The head of our robot nods and tilts on two crossed axes. Each axis needs a yoke: one stands on the neck tube, the other hangs upside down from the head's plate. Make them the same part; two a year.

Datum is the seating face. It has four tapped M4 holes on a 20 mm square, and on the neck tube an 18 mm pilot, 3.5 mm high, with the head's cables coming up through it. The joint's axis lies 43 mm from this face. Between the yoke's arms sits a servo block that is 56 mm wide over its two ends: a servo horn with four M3 holes on a 14 mm circle, and opposite it a bearing pin with two M3 holes on the same circle.

The servo peaks at 6 N m. A visitor may push the head sideways with 100 N, along the axis. On the neck, a rubber bellows ends round the yoke's base; it is 82 mm wide inside and must not be touched.

A yoke milled from solid would waste most of its block. A strip of 3 mm 5052-H32, laser-cut and bent twice into a U, does the same job and is painted black.

The inside width is 56 mm, so horn and pin sit flat against the arms. With the 3 mm base, the axis lies 43 mm above the seat. The arms are 36 mm wide and end in a full round about the axis, which leaves 11 mm outside the screws' circle. The base measures 72 mm across its corners and so clears the bellows.

Both arms carry the same five holes, 3.4 mm each. So the horn can go on either side, and one part serves both axes. The base has four 4.5 mm holes and an 18.2 mm hole, which fits the pilot and lets the cables through.

The push of 100 N bends each arm with 50 × 40 = 2,000 N mm: 2,000 / (36 × 3² / 6) = 37 MPa.

The model, in build123d:

```python
"""Neck fork. The origin lies on the joint's axis, which runs along x; the seating face is at z = -43."""

import math
from build123d import *

SHEET = 3
BEND_R = 3
CLEAR = {3: 3.4, 4: 4.5, 5: 5.5, 6: 6.6, 8: 9, 12: 13.5}  # ISO 273 medium
NECK_PILOT = 18
PLAY = 0.2
HORN_PCD = 14
FORK_IN, FORK_W, FORK_AXIS = 56, 36, 40
FORK_HOLES = [(x, y) for x in (-10, 10) for y in (-10, 10)]


def sin(a):
    return math.sin(math.radians(a))


def cos(a):
    return math.cos(math.radians(a))


CUT, KEEP = Mode.SUBTRACT, Mode.INTERSECT
FAR = 600
FRONT = Plane.XZ  # x to the right, z up, seen from the front
SIDE = Plane.YZ


def circle_of(d, count=4, start=45):
    return [(d / 2 * cos(start + 360 * k / count), d / 2 * sin(start + 360 * k / count)) for k in range(count)]


def rounds(d, z0, z1, points=((0, 0),), mode=Mode.ADD, on=Location()):
    add([on * Solid.make_cylinder(d / 2, z1 - z0, Plane((x, y, z0))) for x, y in points], mode=mode)


def holes(d, z0, z1, points=((0, 0),), on=Location()):
    rounds(d, z0, z1, points, CUT, on)


def link(a, ra, b, rb):
    """Two circles and their common tangents."""
    way, spread = math.degrees(math.atan2(b[1] - a[1], b[0] - a[0])), math.degrees(math.acos((ra - rb) / math.dist(a, b)))
    on = lambda c, r, t: (c[0] + r * cos(way + t), c[1] + r * sin(way + t))
    return Face(Wire([Edge.make_three_point_arc(on(a, ra, spread), on(a, ra, 180), on(a, ra, -spread)), Edge.make_line(on(a, ra, -spread), on(b, rb, -spread)),
                      Edge.make_three_point_arc(on(b, rb, -spread), on(b, rb, 0), on(b, rb, spread)), Edge.make_line(on(b, rb, spread), on(a, ra, spread))]))


with BuildPart() as fork:
    with BuildSketch(FRONT):
        with Locations((0, FAR / 2 - FORK_AXIS)):
            RectangleRounded(FORK_IN + 2 * SHEET, FAR + 2 * SHEET, BEND_R + SHEET)
            RectangleRounded(FORK_IN, FAR, BEND_R, mode=CUT)
    extrude(amount=FORK_W / 2, both=True)
    extrude(SIDE * link((0, 0), FORK_W / 2, (0, -100), FORK_W / 2), FORK_IN, both=True, mode=KEEP)
    holes(CLEAR[3], -FAR, FAR, [(0, 0), *circle_of(HORN_PCD)], SIDE.location)
    holes(CLEAR[4], -FAR, 0, FORK_HOLES)
    holes(NECK_PILOT + PLAY, -FAR, 0)

result = fork.part
```
